This piece joins a robot fingertip to the finger's outer joint and takes the push that folds it.

Datum: the joint axis, z toward the fingertip, y toward the back.
- It turns 90 degrees on a 3 mm hardened pin, in a fork 7.2 mm wide at its floor. That floor lies 5.4 mm below the axis and its back wall 6.5 mm behind.
- A push link, 1.5 mm thick with a 3.8 mm eye, runs on a pressed 2 mm pin at y 2.7, z −3.1 and comes from below. Beside it on the same pin hangs a 0.5 mm spring tab, its middle 1.08 mm off centre.
- A hollow plastic fingertip is bonded on above z 4. Outside, at z 8, it is 12.4 mm wide and reaches from y −2.7 to 9.3.
- Loads: 200 N from the link, 240 N at stall, and up to 16 N square to the fingertip at z 42.
- 4,000 a year.

Two pins, a slot and a bonded shank in a piece this small, 4,000 times a year, suit metal injection moulding. I use stainless steel 316, so the joint hole can run directly on the greased pin: 240 N over two cheeks of about 2 mm, of which the countersinks leave 1.7 mm each to bear on a 3 mm pin, is about 24 MPa.

The tongue is 6.8 mm wide, leaving at least 0.2 mm each side in the fork. Its slot is 2.8 mm wide because link and spring tab share it. The slot opens downward and widens that way, so a slide can form it. The lower corner is rounded about the link pin and ends 4.9 mm below the axis, clear of the fork's floor.

Above the joint the tongue becomes a shank, 4.4 mm deep and ending at z 13. At its root 16 N × 39 mm gives about 28 MPa in bending. The pin holes are drilled and reamed in a jig, since their spacing sets how the fingertip folds.

CAD program (CadQuery, mm):

```python
"""Tip root."""

import math
import cadquery as cq

DRAFT = 1
PIVOT_D, PIN_D = 3, 2  # hardened, and greased as they go in
PLAY = 0.02
PRESS = 0.02
PIN_SEAT = PIN_D - PRESS
LEAD_IN = 0.3
STRUT_TIP = (2.7, -3.1)
HOOK_SLOT = 2.8
TONGUE_W, TONGUE_SLOT = 6.8, 2.2
SHANK_Y0, SHANK_Y1, SHANK_END = 1.8, 6.2, 13
TIP_ROOT = [(-3.1, -2.4, 3), (4.7, -6, 1.9), (4.7, 1, 3), (SHANK_Y1, 3.5, 2), (SHANK_Y1, SHANK_END, 1), (SHANK_Y0, SHANK_END, 1), (SHANK_Y0, 2.9, 1.6), (-3.1, 2.9, 2.8)]


def profile(plane, corners):
    """A sketch of straight lines with rounded corners."""
    points, bends = [cq.Vector(y, z) for y, z, _ in corners], []
    for k, (p, (_, _, r)) in enumerate(zip(points, corners)):
        a = (points[k - 1] - p).normalized()
        b = (points[(k + 1) % len(points)] - p).normalized()
        half = math.acos(a.dot(b)) / 2
        bend = (p + a * (r / math.tan(half)), p + (a + b).normalized() * (r / math.sin(half) - r), p + b * (r / math.tan(half)))
        bends.append([(v.x, v.y) for v in bend])
    sketch = cq.Workplane(plane).moveTo(*bends[-1][-1])
    for start, middle, end in bends:
        sketch = sketch.lineTo(*start).threePointArc(middle, end)
    return sketch.close()


def drafted(corners, half):
    """A side outline that narrows from the middle plane to both sides."""
    return profile("YZ", corners).extrude(half, taper=DRAFT).mirror("YZ", union=True)


def link_slot(floor, width):
    """The slot for a link, from its floor down along z."""
    return (
        cq.Workplane("XY")
        .workplane(offset=floor - 24)
        .rect(width + 0.6, 26)
        .workplane(offset=24)
        .rect(width, 24)
        .loft(ruled=True, combine=False)
    )


right = cq.Workplane("YZ", origin=(TONGUE_W / 2, 0, 0))
left = cq.Workplane("ZY", origin=(-TONGUE_W / 2, 0, 0))
pivot = PIVOT_D + PLAY

result = (
    drafted(TIP_ROOT, TONGUE_W / 2)
    .cut(link_slot(TONGUE_SLOT, HOOK_SLOT))
    .copyWorkplane(right)
    .pushPoints([(0, 0)])
    .cskHole(pivot, pivot + 2 * LEAD_IN, 90)
    .copyWorkplane(left)
    .pushPoints([(0, 0)])
    .cskHole(pivot, pivot + 2 * LEAD_IN, 90)
    .copyWorkplane(right)
    .pushPoints([STRUT_TIP])
    .cskHole(PIN_SEAT, PIN_SEAT + 2 * LEAD_IN, 90)
)
```
